This axle takes the drive of one side of a pipe crawler from a bevel wheel and passes it to a spur gear and a road wheel. Outward from the crawler's middle plane it carries: the bevel wheel, 13 mm bore with a 5 mm key, from 13.5 to 27 mm; a 15 x 32 x 9 bearing to 36; the spur gear, 15 mm bore with a 5 mm key, from 37.5 to 54; a 15 x 35 x 11 bearing to 65; a seal sleeve of 15 mm bore to 80; and a wheel hub with a 12 mm hexagon bore to 91. One M8 screw and a washer clamp the outer parts. Peak torque is 24 N m, with 1,200 N on the bevel teeth at 13 mm; the wheel bears 140 N at 88 mm. The axle enters from outside, with its inner bearing on, into a bevel wheel already in place. Make 400 a year.

Everything on the axle must go on from one end or the other, so the diameters step down both ways from a 19 mm collar between 36 and 37.5 mm. The inner bearing is pressed against one side of it; the M8 screw draws gear, bearing, sleeve and hub against the other. The outer journal is 14.99 mm, so these parts slide on by hand, over a taper. The axle ends at 90 mm, 1 mm short of the hub's floor, so that the washer clamps the hub and not the axle.

I turn it from 420 stainless, mill the hexagon and both keyways, harden it and grind the seats. The weakest place is the 13 mm stub at its 3 mm deep keyway. Even a 10 mm round there would see about 260 MPa at peak, well within hardened 420.

CAD program (build123d, mm):

```python
"""Middle axle."""

import math
from build123d import *

PITCH = {2: 0.4, 2.5: 0.45, 3: 0.5, 4: 0.7, 5: 0.8, 6: 1.0, 8: 1.25}  # ISO coarse threads
LEAD = 0.5  # lead-in of bores and shaft ends
SLIP = 0.04
TIGHT = 0.02
PUSH, SEAL_LEAD = 0.01, 25  # play of a bearing ring that is pushed home by hand; degrees of the taper that leads a seal onto its track (DIN 3760)
X = Vector(1, 0, 0)
Z = Vector(0, 0, 1)
HUB_AT = 80
HUB_FLOOR = 91
AXLE_D, AXLE_COLLAR, AXLE_HEX, AXLE_STUB, AXLE_TIP = 15, 19, 12, 13, 13.5
AXLE_BEARING = (15, 32, 9)
GEAR_KEY, BEVEL_KEY = (5, 14, 3), (5, 12, 3)  # DIN 6885: width, length, depth in the shaft
BEVEL_WEB = 10.5
MOTOR_OFF = 3
BODY_HALF = 46
GEAR_FLOOR = 36
COVER_T = 8
COVER_FACE = BODY_HALF + COVER_T


def at_z(z):
    return Plane.XY.offset(z)


def outline(points, radius=0):
    with BuildSketch() as sketch:
        with BuildLine():
            Polyline(*points, close=True)
        make_face()
        if radius:
            fillet(sketch.vertices(), radius)
    return sketch.sketch


def disc(d, spots=((0, 0),)):
    with BuildSketch() as sketch:
        with Locations(*spots):
            Circle(d / 2)
    return sketch.sketch


def slot(u0, u1, v, width):
    with BuildSketch() as sketch:
        with Locations(((u0 + u1) / 2, v)):
            SlotCenterToCenter(abs(u1 - u0), width)
    return sketch.sketch


def pad(plane, sketch, depth, mode=Mode.ADD):
    """Extrudes a sketch along the plane's normal."""
    extrude(plane * sketch, abs(depth), dir=plane.z_dir * math.copysign(1, depth), mode=mode)


def cut(plane, sketch, depth):
    pad(plane, sketch, depth, Mode.SUBTRACT)


def drill(plane, spots, d, depth):
    cut(plane, disc(d, spots), depth)


def tap(plane, spots, size, depth, pitch=None):
    """Blind tapped holes; the core hole goes two pitches further."""
    pitch = pitch or PITCH[size]
    drill(plane, spots, size, depth)
    drill(plane, spots, round(size - pitch, 1), depth + math.copysign(2 * pitch, depth))


def section(points, leads=()):
    """Half section of a turned piece from (diameter, z) corners; those numbered in leads are chamfered."""
    corners = []
    for k, (d, z) in enumerate(points):
        here = Vector(d / 2, z)
        near = [Vector(e / 2, w) for e, w in (points[k - 1], points[(k + 1) % len(points)])]
        corners += [here + (p - here).normalized() * LEAD for p in near] if k in leads else [here]
    return outline(corners)


def taper(d, small):
    """Length of a seal's lead-in from small up to d."""
    return round((d - small) / 2 / math.tan(math.radians(SEAL_LEAD)), 1)


def turn(sketch, mode=Mode.ADD):
    revolve(Plane.XZ * sketch, Axis.Z, mode=mode)


def hexagon(across):
    with BuildSketch() as sketch:
        RegularPolygon(across / 2, 6, major_radius=False)
    return sketch.sketch


def key_outline(key):
    width, length, _ = key
    return slot((width - length) / 2, (length - width) / 2, 0, width)


def key_floor(shaft, key, z):
    return Plane((shaft / 2 - key[2], 0, z), x_dir=Z, z_dir=X)


def key_seat(shaft, key, z):
    """A seat for a round-ended key on a shaft's +x side."""
    cut(key_floor(shaft, key, z), key_outline(key), key[0])


AXLE_START, GEAR_AT, BEARING_AT = GEAR_FLOOR - AXLE_BEARING[2], GEAR_FLOOR + 1.5, COVER_FACE
HEX_AT = HUB_AT - 0.5
AXLE_END = HUB_FLOOR - 1
GEAR_KEY_AT, BEVEL_KEY_AT = (GEAR_AT + BEARING_AT) / 2, (MOTOR_OFF + BEVEL_WEB + AXLE_START) / 2
AXLE_THREAD = 20  # depth of the wheel screw's thread


def axle_section(middle):
    """The inner bearing is pressed on; all that lies beyond the collar slides on, over a taper."""
    journal = AXLE_D - PUSH
    stub = [(0, MOTOR_OFF + BEVEL_WEB), (AXLE_STUB - TIGHT, MOTOR_OFF + BEVEL_WEB), (AXLE_STUB - TIGHT, AXLE_START)] if middle else [(0, AXLE_START)]
    n = len(stub)
    return section(stub + [(AXLE_D, AXLE_START), (AXLE_D, GEAR_FLOOR), (AXLE_COLLAR, GEAR_FLOOR), (AXLE_COLLAR, GEAR_AT), (journal, GEAR_AT),
                           (journal, HEX_AT - taper(AXLE_D, AXLE_TIP)), (AXLE_TIP, HEX_AT), (AXLE_TIP, AXLE_END), (0, AXLE_END)], (1, n, n + 7))


middle = True

with BuildPart() as part:
    turn(axle_section(middle))
    cut(at_z(HEX_AT), Face(disc(AXLE_COLLAR).wire(), [hexagon(AXLE_HEX - SLIP).wire()]), AXLE_END - HEX_AT)
    tap(at_z(AXLE_END), [(0, 0)], 8, -AXLE_THREAD)
    key_seat(AXLE_D, GEAR_KEY, GEAR_KEY_AT)
    if middle:
        key_seat(AXLE_STUB, BEVEL_KEY, BEVEL_KEY_AT)

result = part.part
```
